This plate carries a 2 m column with a swinging tool arm and ties it to a concrete floor. Positions are from the column's front face, on its centre line; the arm's middle position points forward.

- Column: 101.6 mm wide, 63.5 mm deep, standing behind the datum.
- Two side gussets, 10 mm thick, from 205 mm in front to 20 mm behind, with inner faces 54.8 mm off centre. One rear gusset on the centre line, ending 111.5 mm behind.
- Floor: M12 anchors. Two M8 screws must set the column plumb, with shims where the floor falls to the rear.
- Load: 1.2 kN down, with a tilting moment up to 760 N m in any direction.
- Room on the floor: 400 x 350 mm.
- 60 a year, indoors.

The plate must give the gussets a footing and the anchors a long lever. I laser-cut it from 12 mm S355, which welds to the column and gusset steel and needs only two threads afterwards.

It is 324 mm long, just past the ends of the front and rear gussets. The corners flare into four ears, 270 mm across, while the waist stays at 180 mm. The ears put the anchors wide without a full rectangle of plate.

The levelling screws sit in the front ears, where the arm presses down. Two anchors sit in the rear ears, 276 mm behind them, and a third between the gussets. With the arm out sideways, one rear anchor alone would see (760 − 1,200 × 0.119) / 0.238 = 2.6 kN, a moderate pull for M12 in sound concrete. Anchor holes are 13.5 mm. Outline corners have an 8 mm radius.

CAD program (FreeCAD, mm):

```python
"""Foot plate. The origin is the middle of its underside, 48 mm in front of the column's front face; -x points forward and z up."""

import FreeCAD as App
import Part
from FreeCAD import Vector

CLEAR = {4: 4.5, 5: 5.5, 6: 6.6, 8: 9, 10: 11, 12: 13.5}
FOOT_L = 324
FOOT_W = 270
FOOT_T = 12
FOOT_WAIST, FOOT_EAR, FOOT_R, FOOT_INSET_X, FOOT_INSET_Y = 180, 50, 8, 24, 16
FOOT_SCREWS = [(-FOOT_L / 2 + FOOT_INSET_X, s * (FOOT_W / 2 - FOOT_INSET_Y)) for s in (-1, 1)]
FOOT_ANCHORS = [(-x, y) for x, y in FOOT_SCREWS] + [(-70, 0)]  # holes for M12 floor anchors


def both_sides(half):
    """Corners on the +y side, completed by their mirror image."""
    return half + [(x, -y) for x, y in reversed(half)]


EAR_X, EAR_CUT = FOOT_L / 2 - FOOT_EAR, (FOOT_W - FOOT_WAIST) / 2
FOOT_OUTLINE = both_sides([
    (FOOT_L / 2, FOOT_W / 2), (EAR_X, FOOT_W / 2), (EAR_X - EAR_CUT, FOOT_WAIST / 2),
    (EAR_CUT - EAR_X, FOOT_WAIST / 2), (-EAR_X, FOOT_W / 2), (-FOOT_L / 2, FOOT_W / 2)])

points = [Vector(x, y, 0) for x, y in FOOT_OUTLINE]
plate = Part.Face(Part.makePolygon(points + points[:1])).extrude(Vector(0, 0, FOOT_T))
upright = [e for e in plate.Edges if abs(e.CenterOfMass.z - FOOT_T / 2) < 0.01]
plate = plate.makeFillet(FOOT_R, upright)

holes = [Part.makeCylinder(8 / 2, FOOT_T + 2, Vector(x, y, -1)) for x, y in FOOT_SCREWS]  # M8
holes += [Part.makeCylinder(CLEAR[12] / 2, FOOT_T + 2, Vector(x, y, -1)) for x, y in FOOT_ANCHORS]

result = plate.cut(holes)
Part.show(result)
```
